The owner's speed screw sits well away from the governor, and this rod carries its movement there by rocking about its own axis.

Datum: the middle of the fork that the rod turns, t along the rod's axis. The fork is pinned to it at t 0 with a 2.5 mm spring pin, and its ears end at ±13 mm; their holes are 5.1 mm. When the rod's end lies parallel to the board, the fork stands 2° off square to it, and the pin is turned with the fork. The rod rocks in two iron lugs, each 6 mm thick and bored 5.2, centred at t −43 and 31. It must not drift endways. A small coil spring, 6 mm inside, surrounds it from t 13.5 to 27.5. The speed screw comes down from the board at t 145, 59 mm to one side of the axis, and needs a flat place to press on.

The rod rocks less than 3°. A finger may press its end with 20 N. Indoors; 20,000 a year.

A 5 mm round rod passes through lugs, fork and spring without machining. Beyond the lugs it bends by 39° at t 72.5, and the 98.5 mm arm brings its end under the screw. The bend's radius is 10 mm, twice the rod's thickness, so it forms cold without flattening.

The end is coined to 2 mm thick and trimmed to a round pad 9.6 mm across. Its flat side takes the screw, and the other side has a shallow dish.

Two 1 mm cross pins, at t −47.3 and 35.3, stand just outside the lugs and stop the rod from drifting. The outer pin hole is the weakest section: 20 N × 110 mm over a section modulus of about 8 mm³ gives some 270 MPa, and the twist of 20 N × 59 mm brings it to about 290 MPa, against the 355 MPa at which S355 yields. That is why I choose S355 and not a softer mild steel.

The rod is cut, coined, bent and drilled, then zinc plated against damp and fingers.

The model, in FreeCAD:

```python
"""Speed rod. The origin is the middle of the fork, t runs along +Z, and the board with its screw is toward -Y."""

import FreeCAD as App
import Part
from FreeCAD import Vector
from math import cos, radians, sin, tan

LUGS = (-43, 31)
PIN_D = 2.5
ROD_D = 5
ROD_START = -50
ROD_KNEE = 72.5
ROD_A = 39
ROD_R = 10
ROD_ARM = 98.5
ROD_FLAT = 11
STOP_PINS, STOP_PIN_D = (LUGS[1] + 4.3, LUGS[0] - 4.3), 1  # they locate the rod
TILT, TIP_R, TIP_BLEND, DISH_R, DISH_H = 2, 4.8, 2, 4.76, 1


def polar(r, a):
    return r * cos(radians(a)), r * sin(radians(a))


def arm_point(r):
    """The (x, z) of a point on the arm, r from the knee."""
    return -r * sin(radians(ROD_A)), ROD_KNEE + r * cos(radians(ROD_A))


FLAT_W, FLAT_T = 1.96 * ROD_D, 0.4 * ROD_D
tip_x, tip_z = arm_point(ROD_ARM)
ROD_TIP = App.Placement(Vector(tip_x, 0, tip_z), App.Rotation(Vector(0, 1, 0), -ROD_A))

# The tip is modelled upright, with its end at the origin, then placed on the arm
outline = Part.makeCylinder(
    TIP_R, 2 * ROD_D, Vector(0, -ROD_D, -FLAT_W / 2), Vector(0, 1, 0)
).fuse(
    Part.makeBox(
        ROD_D + 0.6, 2 * ROD_D, 20, Vector(-(ROD_D + 0.6) / 2, -ROD_D, -FLAT_W / 2 - 20)
    )
).removeSplitter()
neck_edges = [e for e in outline.Edges if -FLAT_W < e.CenterOfMass.z < -FLAT_W / 2 - 1]
outline = outline.makeFillet(TIP_BLEND, neck_edges)

taper = [
    Vector(0, z, -x)
    for x, z in ((ROD_FLAT + 1.2 * ROD_D, 0), (ROD_FLAT, (ROD_D - FLAT_T) / 2))
]
flat = Part.makeBox(FLAT_W, FLAT_T, ROD_FLAT, taper[1] - Vector(FLAT_W / 2, FLAT_T / 2, 0))
dish = Part.makeSphere(DISH_R, Vector(0, ROD_D / 2 - DISH_H + DISH_R, -FLAT_W / 2))
round_end = Part.makeCircle(ROD_D / 2, taper[0]).rotated(taper[0], Vector(0, 0, 1), -90)
flat_end = Part.Ellipse(
    taper[1] + Vector(FLAT_W / 2, 0, 0), taper[1] + Vector(0, FLAT_T / 2, 0), taper[1]
).toShape()
tip = (
    Part.makeLoft([Part.Wire(round_end), Part.Wire(flat_end)], True)
    .fuse(flat)
    .common(outline)
    .cut(dish)
)
tip.Placement = ROD_TIP

bend = ROD_R * tan(radians(ROD_A / 2))  # from the knee to each end of its arc
mid_x, mid_z = polar(ROD_R, ROD_A / 2)
start, bend_start, bend_mid, bend_end, end = [
    Vector(x, 0, z)
    for x, z in (
        (0, ROD_START),
        (0, ROD_KNEE - bend),
        (mid_x - ROD_R, ROD_KNEE - bend + mid_z),
        arm_point(bend),
        arm_point(ROD_ARM - ROD_FLAT - 1.2 * ROD_D),
    )
]
path = Part.Wire([
    Part.LineSegment(start, bend_start).toShape(),
    Part.Arc(bend_start, bend_mid, bend_end).toShape(),
    Part.LineSegment(bend_end, end).toShape(),
])
pin_hole = Part.makeCylinder(
    PIN_D / 2, 2 * ROD_D, Vector(*polar(-ROD_D, TILT), 0), Vector(*polar(1, TILT), 0)
)
stop_pin_holes = [
    Part.makeCylinder(STOP_PIN_D / 2, 2 * ROD_D, Vector(0, ROD_D, t), Vector(0, -1, 0))
    for t in STOP_PINS
]
profile = Part.Wire(Part.makeCircle(ROD_D / 2, start))
rod = path.makePipeShell([profile], True, False).fuse(tip).cut(pin_hole)
for hole in stop_pin_holes:
    rod = rod.cut(hole)

result = rod.removeSplitter()
Part.show(result)
```
